A three-jaw gripper has an opening in the middle of its work side, where the drive moves up and down. A cover keeps chips out. It also backs the drive while the piston is pushed on from the other side during assembly.

Sizes in mm from the housing's top face and the centre line:
- The drive rises to 0.5 below the top face.
- Opening to cover: out to 24 at 30°, 150° and 270°.
- Housing's edge in those directions: 43.5 out.
- Finger pads at 90°, 210° and 330°: 20 wide, starting 28 out when closed, tops at 2.5. Fingers lie flat on them and may reach inward over the cover.
- Fixing: three M4 countersunk screws (head cone 9.4) on a 57 circle at 30°, 150° and 270°; threads have a 6 mm countersunk mouth.
- Dry chips; unheated halls.
- 400 a year.

Fingers may pass over the cover, so it has to stay below the pads' 2.5. A flat 2 mm sheet leaves 0.5. Stainless 304 needs no paint in an unheated hall. The plate is laser-cut from brushed sheet, countersunk, deburred and passivated, with no tool to pay for.

The outline is a triangle whose sides face the pads at 27.2 from the centre, 0.8 short of the closed jaws. Its corners point between the jaws, where the screws are. Rounded at 18.5, they reach 35.9 out, which covers the opening and stays inside the housing's edge.

An M4 head's cone is deeper than the sheet. The holes are therefore 6.5 across below the countersink, which leaves a land of 0.55 instead of a sharp edge, and the cone runs on into the thread's mouth. The heads end flush.

The part in FreeCAD (millimetres):

```python
"""Top plate."""

import math
import FreeCAD as App
import Part
from FreeCAD import Vector

VALLEY_ANGLES = (270, 30, 150)
JAW_END = 72
PAD_L = 44
PLATE_T = 2
PLATE_GAP = 0.8  # to the pads of the closed jaws
PLATE_SIDE = JAW_END - PAD_L - PLATE_GAP
PLATE_R = 18.5
PLATE_PCD = 57
PLATE_SINK_D = 9.4  # for ISO 14581 M4
PLATE_HOLE_D = 6.5  # leaves a land; the head's cone runs on into the housing


def polar(radius, angle, z=0):
    return Vector(radius * math.cos(math.radians(angle)), radius * math.sin(math.radians(angle)), z)


def plate_outline():
    """Triangle with rounded corners, its corners at the valley angles."""
    arcs = []
    for a in VALLEY_ANGLES:
        centre = polar(2 * (PLATE_SIDE - PLATE_R), a)
        arcs.append([centre + polar(PLATE_R, a + turn) for turn in (-60, 0, 60)])
    edges = []
    for i, arc in enumerate(arcs):
        following = arcs[(i + 1) % len(arcs)]
        edges.append(Part.Arc(*arc).toShape())
        edges.append(Part.LineSegment(arc[2], following[0]).toShape())
    return Part.Face(Part.Wire(edges))


plate = plate_outline().extrude(Vector(0, 0, PLATE_T))
sink_depth = (PLATE_SINK_D - PLATE_HOLE_D) / 2  # 90 degree countersink
for a in VALLEY_ANGLES:
    hole = Part.makeCylinder(PLATE_HOLE_D / 2, PLATE_T + 2, polar(PLATE_PCD / 2, a, -1))
    sink = Part.makeCone(
        PLATE_HOLE_D / 2, PLATE_SINK_D / 2, sink_depth, polar(PLATE_PCD / 2, a, PLATE_T - sink_depth)
    )
    plate = plate.cut(hole).cut(sink)

result = plate
Part.show(result)
```
